In a small robot's gear train this piece takes the last 28:9 step and passes the drive to a larger-toothed idler. It turns on a fixed 2 mm steel pin, greased.

Datum: the housing's seat face at the pin's foot.
- Driver: nine teeth, module 0.5, shift 0.4, 9.45 mm away, from 4.5 to 7.4 mm above the datum.
- Driven: 22 teeth, module 0.6, no shift, 9.78 mm away, from 0.1 to 4.3 mm. It must turn at 10/22 of this piece's speed.
- Pressure angle 20° throughout.
- Room: 15.6 mm across; a fixed boss stands 7.3 mm above the datum.
- With the motor stalled, the driver pushes with 20 N and the driven gear takes 40 N.
- 60,000 a year.

Both gears are moulded as one acetal piece, so no joint has to carry the torque between them. It slides on steel with little grease and needs no bush; the bore is 2.12 mm.

The pinion has ten teeth of module 0.6. The 9.78 mm centre gives it a shift of 0.3, which also strengthens its roots. It is 4.5 mm wide, so the idler's whole 4.2 mm width meshes: 40 N / (4.2 × 0.6 × 0.3) is about 53 MPa, acceptable in acetal for a short stall. This is the most loaded tooth, hence the larger module.

The wheel has 28 teeth of module 0.5 and is 15 mm across, 0.3 clear of the housing on either side. At 2.5 mm wide it carries its 20 N at lower stress. The whole piece is 7.0 mm long, which leaves 0.3 mm of end play under the boss.

The part in CadQuery (millimetres):

```python
"""Final gear."""

from math import acos, cos, pi, radians, sin, tan
import cadquery as cq

LEAD_IN = 0.3
WHEEL = (28, 0.5, 0)
FINAL_PINION = (10, 0.6, 0.3)
PRESSURE_ANGLE, BACKLASH, DEDENDUM, SHORT_ADDENDUM, ROOT_R = 20, 0.1, 1.25, 0.85, 0.28
BORE_PLAY = 0.12
FINAL_PINION_W = 4.5
FINAL_GEAR_W = 2.5
PIN_D = 2


def polar(r, angle):
    return r * cos(angle), r * sin(angle)


def bore(d, length):
    """A bore, d across, with a lead-in at its mouth."""
    profile = [(0, 0), (d / 2 + LEAD_IN * 0.7, 0), (d / 2, LEAD_IN), (d / 2, length), (0, length)]
    return cq.Workplane("XZ").polyline(profile).close().revolve(360, (0, 0, 0), (0, 1, 0))


def gear_outline(gear, z=0):
    """Involute spur teeth with round roots, the first on +x; those with profile shift have a shortened tip."""
    teeth, module, shift = gear
    alpha, pitch = radians(PRESSURE_ANGLE), module * teeth / 2
    base, tip, root = pitch * cos(alpha), pitch + module * (SHORT_ADDENDUM + shift if shift else 1), pitch - module * (DEDENDUM - shift)
    involute = lambda r: tan(acos(base / r)) - acos(base / r)
    half = lambda r: (module * (pi / 2 + 2 * shift * tan(alpha)) - BACKLASH / 2) / (2 * pitch) + involute(pitch) - involute(r)
    start = max(base, root + ROOT_R)
    flank = (start + tip) / 2
    step = 2 * pi / teeth
    outline = cq.Workplane("XY", origin=(0, 0, z)).moveTo(*polar(start, -half(start)))
    for k in range(teeth):
        middle = k * step
        outline = (
            outline
            .threePointArc(polar(flank, middle - half(flank)), polar(tip, middle - half(tip)))
            .threePointArc(polar(tip, middle), polar(tip, middle + half(tip)))
            .threePointArc(polar(flank, middle + half(flank)), polar(start, middle + half(start)))
            .threePointArc(polar(root, middle + step / 2), polar(start, middle + step - half(start)))
        )
    return outline.close()


def stepped_gear(pinion, pinion_w, wheel_w):
    return (
        gear_outline(pinion).extrude(pinion_w)
        .union(gear_outline(WHEEL, pinion_w).extrude(wheel_w))
        .cut(bore(PIN_D + BORE_PLAY, pinion_w + wheel_w))
    )


result = stepped_gear(FINAL_PINION, FINAL_PINION_W, FINAL_GEAR_W)
```
